A racing quadcopter needs an arm that carries a front motor out from the body. Distances s run from the motor's axis toward the body; heights h are from the upper face of the lower corner plate, in mm.

1. The motor pulls upward with 18 N at s = 0.
2. At the motor end the arm stands between two 1.9 thick plates with slots of 5.1 x 2.1, centred at s = 11.5. Spacers of 13.00 ± 0.05 part these plates, which must grip the arm before they come tight. Braces of the same sheet also stand between these plates; they tie this corner to the two next to it and hold it sideways.
3. At the body it stands between a plate whose upper face is at h = 2.35, 1.9 thick, and one 1.52 thick above it, on 30.0 standoffs. The slots are 6.1 x 2.1 at s = 78. These plates must grip it too.
4. Propeller blades sweep out to s = 64.1, from h = 31.7 upward.
5. The propeller's stream should meet as little as possible. Mass matters.
6. Yearly need: 1,000.

Since the load is vertical and the air comes from above, I use a thin plate standing on edge, routed from 1.9 mm 7075-T6. In the span it is 11 mm high. Just past the point where it starts to deepen, it bears 18 N x 48 mm / 41 mm³ = 21 MPa, so it is stiff rather than highly stressed.

Both ends are slightly higher than the spacers beside them, 13.10 mm at the motor and 30.2 mm at the body, so at nominal sizes the plates close on the arm first. At the motor, an end of 13.05 mm would lose its whole grip to a spacer of 13.05 mm, and one routed any lower would be loose. I therefore limit the end to 13.07 to 13.13 mm, which leaves a grip of 0.02 to 0.18 mm over spacers of 12.95 to 13.05 mm. The braces need the same height and limits, as they stand between the same plates; I have asked their designer for both. Tabs as long as the plates are thick fill the slots. They have 0.3 mm lead-ins, and 1.2 mm reliefs at their roots, where the cutter would leave a radius.

The upper edge climbs to the body in two arcs and ends upright at s = 69.5, which keeps it 5.4 mm outside the blade tips. A window of 8 x 18 mm in the deep root saves 0.8 g.

CAD program (CadQuery, mm):

```python
"""Front arm, lying flat. x is the distance s; y is the height over the floor on which the craft stands, so h = y - 3.55."""

from math import cos, radians, sin
import cadquery as cq

M3_HEAD = 1.65
LEAD_IN = 0.3
PLATE = RAIL = 1.9
ROOF = 1.52
STANDOFF_LENGTH = 30
SPACER_LENGTH = 13
NIP = 0.2  # the arms' roots are this much (0.05 to 0.35) higher than the standoffs, so that the plates always clamp them
CORNER_NIP = 0.1  # likewise (0.02 to 0.18) arms and braces, cut within 0.03 here, over the spacers; it is less, as the motor screws stand close between them
RAIL_HEIGHT, RAIL_WAIST = SPACER_LENGTH + CORNER_NIP, 11  # arms and braces: height at the corners and in the span
RAIL_LOW = M3_HEAD + PLATE  # the craft stands on the heads of its motor screws
RAIL_HIGH = RAIL_LOW + RAIL_HEIGHT
RAIL_MID = RAIL_LOW + RAIL_HEIGHT / 2
WAIST_LOW, WAIST_HIGH = RAIL_MID - RAIL_WAIST / 2, RAIL_MID + RAIL_WAIST / 2
BELLY_Z = 4  # underside of the bottom plate
DECK_Z = BELLY_Z + PLATE
ROOF_Z = DECK_Z + STANDOFF_LENGTH + NIP  # underside of the top plate
ROOT_TAB = 6
CORNER_TAB = 5
RELIEF_D = 1.2
FRONT_ROOT = 78
ARM_START, ARM_TAB_AT, ARM_SHOULDER, ARM_NECK = 4, 11.5, 16.5, 20  # the motor end
ROOT_OUT, ROOT_IN = 8.5, 6  # the root's shoulders, from the middle of its tabs
FLARE_R, FLARE_TURN = 36, 30  # first arc of the sweep up to the top plate
FLARE_TOP_R = (ROOF_Z - WAIST_HIGH - FLARE_R * (1 - cos(radians(FLARE_TURN)))) / cos(radians(FLARE_TURN))
FLARE_LENGTH = FLARE_R * sin(radians(FLARE_TURN)) + FLARE_TOP_R * (1 - sin(radians(FLARE_TURN)))
FRONT_WINDOWS = [(76.5, 21, 8, 18)]  # station, height and size of the windows in the roots, under the top plate


def tab_pair(length, height, over=PLATE):
    """The tabs over and under a rail of this height, with a lead-in at each corner."""
    return (
        cq.Workplane("XY", origin=(0, (over - PLATE) / 2, 0))
        .box(length, height + PLATE + over, RAIL)
        .edges("|Z")
        .chamfer(LEAD_IN)
    )


root = FRONT_ROOT
windows = FRONT_WINDOWS

shoulder, heel = root - ROOT_OUT, root + ROOT_IN
flare = shoulder - FLARE_LENGTH
knee = (flare + FLARE_R * sin(radians(FLARE_TURN)), WAIST_HIGH + FLARE_R * (1 - cos(radians(FLARE_TURN))))
tabs = [(ARM_TAB_AT, CORNER_TAB, RAIL_LOW, RAIL_HIGH, PLATE), (root, ROOT_TAB, DECK_Z, ROOF_Z, ROOF)]
plate = (
    cq.Workplane("XY", origin=(0, 0, -RAIL / 2))
    .moveTo(ARM_NECK, WAIST_HIGH)
    .lineTo(flare, WAIST_HIGH)
    .tangentArcPoint(knee, relative=False)
    .tangentArcPoint((shoulder, ROOF_Z), relative=False)
    .lineTo(heel, ROOF_Z)
    .lineTo(heel, DECK_Z)
    .lineTo(shoulder - 8, DECK_Z)
    .lineTo(shoulder - 14, WAIST_LOW)
    .lineTo(ARM_NECK, WAIST_LOW)
    .lineTo(ARM_SHOULDER, RAIL_LOW)
    .lineTo(ARM_START, RAIL_LOW)
    .lineTo(ARM_START, RAIL_HIGH)
    .lineTo(ARM_SHOULDER, RAIL_HIGH)
    .close()
    .extrude(RAIL)
)
for at, length, low, high, over in tabs:
    middle = (low + high) / 2
    reliefs = (
        cq.Workplane("XY", origin=(at, middle, -RAIL))
        .rarray(length, high - low, 2, 2)
        .circle(RELIEF_D / 2)
        .extrude(2 * RAIL)
    )
    plate = plate.union(tab_pair(length, high - low, over).translate((at, middle, 0))).cut(reliefs)
for at, z, length, height in windows:
    window = cq.Workplane("XY", origin=(at, z, 0)).box(length, height, 2 * RAIL).edges("|Z").fillet(1.5)
    plate = plate.cut(window)

result = plate
```
